Please design a small support that joins the moving end of a drag chain to the back of a motor hood.

Datum: the hood's rear face for depth; the chain's underside for height; the chain's free end for x, with the chain running off toward +x.

- Chain: 38 wide, its middle 23 behind the hood. Its end bracket, 14 long and 2 thick, is held from above by two M3 screws at x = 7, depths 10 and 36.
- Hood: M3 nuts at x = 10 and 34, 29 below the datum.
- Keep clear: air vents in the hood from 42 below the datum downward, and a lead grommet that ends at x = -28.

The chain's weight and pull come to 10 N at most, shaken by moves at 300 mm/s. 200 a year. The screws into the support must hold without a loose nut, since nobody can reach underneath.

Two flat faces at a right angle are all that is needed, so this is one bend in 1.5 mm 5052, laser-cut. A milled bracket would cost more and do no better at 10 N.

The shelf is 44 mm deep, which carries the chain's full 38 mm width with 2 mm beyond it. It is also 44 mm long, so the first 30 mm of chain behind the end bracket lie on it and the bracket isn't bent at each reversal.

The leg hangs 37 mm down the hood. It takes the two screws at 29 mm and stops 5 mm above the vents. With 10 N at the outer edge the bend sees 10 x 44 / 16.5 = 27 MPa, low for this alloy.

Two 4.2 mm holes take clinch nuts pressed in from below, so the chain is screwed on from above alone.

The model, in CadQuery:

```python
"""Chain shelf."""

import cadquery as cq

CLEAR = {3: 3.4, 4: 4.5, 5: 5.5, 6: 6.6, 8: 9}
FOOT_H = 25
COLUMN_D = 110
COLUMN_H = 372
COLUMN_Y = 465
BEAM_H = 100
BEAM_Z = FOOT_H + COLUMN_H + BEAM_H / 2
LIP_Z = 44
X_BED_Y = COLUMN_Y - COLUMN_D / 2 + LIP_Z
ARM_Z = 56
SHEET_T = 1.5
CHAIN_Y = 513
CHAIN_W = 38
CHAIN_H = 20
CHAIN_R = 40
CHAIN_X1 = -55
CHAIN_TAB = 14
CHAIN_HOLE_Y = 13
HEAD_X = -55
ADAPTER_T = 10
Z_BED_Y = X_BED_Y - ARM_Z - ADAPTER_T
HOOD_D = 102
HOOD_ENTRY = (-36, BEAM_Z + BEAM_H / 2 + CHAIN_H / 2 + 2 * CHAIN_R)
SHELF_HOLES = [(10, 548), (34, 548)]

SHELF_Z = HOOD_ENTRY[1] - CHAIN_H / 2
SHELF_Y = CHAIN_Y - Z_BED_Y - HOOD_D
SHELF_END = SHELF_Y + CHAIN_W / 2 + 2
CHAIN_END_HOLES = [(CHAIN_X1 - HEAD_X + CHAIN_TAB / 2, SHELF_Y + s * CHAIN_HOLE_Y) for s in (-1, 1)]

shelf = (
    cq.Workplane("YZ")
    .polyline([
        (SHELF_END, 0),
        (0, 0),
        (0, -37),
        (SHEET_T, -37),
        (SHEET_T, -SHEET_T),
        (SHELF_END, -SHEET_T),
    ])
    .close()
    .extrude(44)
)

# the bend
shelf = shelf.edges("|X").edges("<Y and >Z").fillet(2 * SHEET_T)
shelf = (
    shelf.edges("|X")
    .edges(cq.selectors.NearestToPointSelector((22, SHEET_T, -SHEET_T)))
    .fillet(SHEET_T)
)

shelf = (
    shelf.copyWorkplane(cq.Workplane("XZ"))
    .pushPoints([(x, z - SHELF_Z) for x, z in SHELF_HOLES])
    .circle(CLEAR[3] / 2)
    .cutBlind(-SHEET_T)
)
shelf = (
    shelf.copyWorkplane(cq.Workplane("XY"))
    .pushPoints(CHAIN_END_HOLES)
    .circle(4.2 / 2)  # clinch nuts M3
    .cutBlind(-SHEET_T)
)

result = shelf
```
